- Strip that forms the passive side of a parallelogram in a lamp arm and keeps the next bracket level. Strips work in pairs, 7 mm apart, joined at both ends by discs.
- Pivots: 4 mm brass sleeves, 280 mm apart, on which the strip turns through up to 90°.
- Load: up to 32 N of compression in each strip.
- A driven bar, 9 mm wide, runs parallel in overlapping layers. The two centrelines come as close as 14.1 mm, and a 1 mm cable tie goes round the bar.
- Every gram counts: the arm's weight decides whether the lamp tips.
- Indoors, 10 to 30 °C.
- 40 a year.

Buckling sets the section. A plywood strip 9 mm wide and 5 thick has I = 94 mm⁴ across its thin side. With E taken as 6 GPa it buckles at π² × 6000 × 94 / 280² = 71 N, over twice the load. At 3 mm thick it would buckle at 15 N and fail.

Plywood does this at about 9 g a strip, where aluminium of the same size would weigh 35 g.

The 9 mm width leaves 5.1 mm to the neighbouring bar at the tightest angle, and 4.1 mm at a cable tie. Beside each pivot 2.5 mm of wood remains, and the stress there is only 32 / (4.95 × 5) = 1.3 MPa.

The outline is laser cut with round ends. Both pivots are drilled and reamed to 4.05 mm in a jig, with a small lead-in on one face for the sleeve.

The model, in CadQuery:

```python
"""Link. The side that keeps the next bracket level."""

import cadquery as cq

LEAD_IN = 0.4
PLY = 5  # birch
BAR_LENGTH, BAR_W = 280, 9
PIVOT_HOLE = 4.05


def pivot_holes(body, points):
    """Reamed for the sleeves, with a lead-in on the face that they enter."""
    return (
        body.faces(">Z")
        .workplane(origin=(0, 0, PLY))
        .pushPoints(points)
        .cskHole(PIVOT_HOLE, PIVOT_HOLE + 2 * LEAD_IN, 90)
    )


bar = (
    cq.Workplane("XY")
    .center(BAR_LENGTH / 2, 0)
    .slot2D(BAR_LENGTH + BAR_W, BAR_W)
    .extrude(PLY)
)
bar = pivot_holes(bar, [(0, 0), (BAR_LENGTH, 0)])

result = bar
```
